In the base of a motion simulator, this upright joins a lower and an upper side rail, both 20 mm wide and parallel, with 108.5 mm between their facing surfaces. A thin side cover passes 0.5 mm outside the rails' outer faces, so nothing may stand proud there; on two of the posts a 3 mm socket plate is also joined to the inner face. The worst-placed post takes 2.5 kN straight down, jolts included, when a heavy rider's weight comes onto its side. The unit works indoors, and 3,600 posts are needed a year.

The post is a short strut in compression with flat faces at both ends, so a plain length of square tube does the job. I take 20 x 20 x 2 mm in S235, sawn square to 108.5 mm and welded to both rails.

The 20 mm width matches the rails. The post ends flush with them, clears the side cover and gives the socket plate a flat seat. A weld bead left standing would use up the 0.5 mm to the cover, so the beads on the outer face are ground flush with the rails, and so are those on the inner face of the two posts that take the socket plate, before it goes on. The section is about 137 mm², so 2.5 kN makes 18 MPa, and at this length buckling is no concern.

It has no holes, so the saw cut is the only operation before welding, and any post fits any place. Powder coat goes on after welding, over the whole frame.

CAD program (CadQuery, mm):

```python
"""Base post."""

import cadquery as cq

SQUARE = (20, 20, 2, 3)
TUBE = SQUARE[0]
SKIN = 1.5
COVER_TOP = 175
LOWER_Z = 35
UPPER_Z = COVER_TOP - SKIN - TUBE / 2

width, height, wall, radius = SQUARE
length = UPPER_Z - LOWER_Z - TUBE

bore = (
    cq.Workplane("YZ")
    .rect(width - 2 * wall, height - 2 * wall)
    .extrude(length)
    .edges("|X")
    .fillet(radius - wall)
)

result = (
    cq.Workplane("YZ")
    .rect(width, height)
    .extrude(length)
    .edges("|X")
    .fillet(radius)
    .cut(bore)
)
```
